- A welded trough is slid along a frame rail with some room to spare. This part fills that room, so the screws can pull the trough tight without bending it.
- The gap is 3 nominally, but is measured on each table.
- Four M6 screws pass through it, 600 apart, the first 70 from the table's middle. The trough's own slots there are 16 x 8, so that it can grow with heat.
- The trough's back wall ends 18 above the screws, its floor is 62 below them, and the gap is open at the top.
- The trough is in two halves. On each, the back wall runs from the table's middle to its end, 2000 away.
- The rail's face is flat up to 11 above the screws. From there its corner rounds off, with a radius of 9.
- Crumbs of indium shouldn't fall into the gap. They are recovered, so no copper, zinc or paint.
- 80 a year.

Because the gap differs from table to table, thickness is the one thing that must be easy to change. A flat laser-cut strip does that: the same outline is cut from whichever gauge of stainless fills the measured gap, 3 as a rule.

One long strip is better than four washers. It backs the trough at every screw, and it closes the gap along nearly the whole side. At 36 high and centred on the screws, it comes level with the top of the trough's wall, so crumbs find no pocket between the two. Behind it, the rail's rounded corner still leaves a groove 7 deep and 3.3 wide at the top, which must be brushed out when the trough is emptied. The strip is 1990 long, 65 past the first screw and 125 past the last.

With an even 30 past each end screw, the gap would stay open for 40 at the table's middle and for 100 at its end, and crumbs could fall in there. The longer strip still leaves 5 open at each end, as room for fitting and growth, and crumbs can fall in there too, so both ends are covered with polyimide tape once the screws are tight. Turned over, the strip serves the other half.

Its slots are 16 x 8, as in the trough, so it doesn't hinder the growth. The strip drops in from above before the screws are driven.

The part in build123d (millimetres):

```python
"""Trough packer, drawn lying flat: x is measured from the table's middle, y is the height over the screws, z the thickness."""

from build123d import *

CORNER_R = 3
TROUGH_SLOT = (16, 8)
PACKER_T, PACKER_H = 3, 36  # each half slides on with this much room a side, and is packed out to suit
PACKER_X = (5, 1995)  # the trough's wall runs from 0 to 2000; tape covers the 5 left open at each end
TROUGH_SCREW_X = (70, 670, 1270, 1870)
CUT = Mode.SUBTRACT


def slab(w, h, z0, z1, at=((0, 0),), r=0, mode=Mode.ADD):
    """Rectangular pads or pockets between two levels."""
    with BuildSketch(Plane.XY.offset(z0)) as outline:
        with Locations(*at):
            RectangleRounded(w, h, r) if r else Rectangle(w, h)
    extrude(outline.sketch, z1 - z0, mode=mode)


def slots(length, width, z0, z1, at, plane=Plane.XY, turn=0):
    with BuildSketch(plane.offset(z0)) as outline:
        with Locations(*at):
            SlotOverall(length, width, rotation=turn)
    extrude(outline.sketch, z1 - z0, mode=CUT)


start, end = PACKER_X
with BuildPart() as p:
    slab(end - start, PACKER_H, -PACKER_T / 2, PACKER_T / 2, [((start + end) / 2, 0)], CORNER_R)
    slots(*TROUGH_SLOT, -PACKER_T / 2, PACKER_T / 2, [(x, 0) for x in TROUGH_SCREW_X])

result = p.part
```
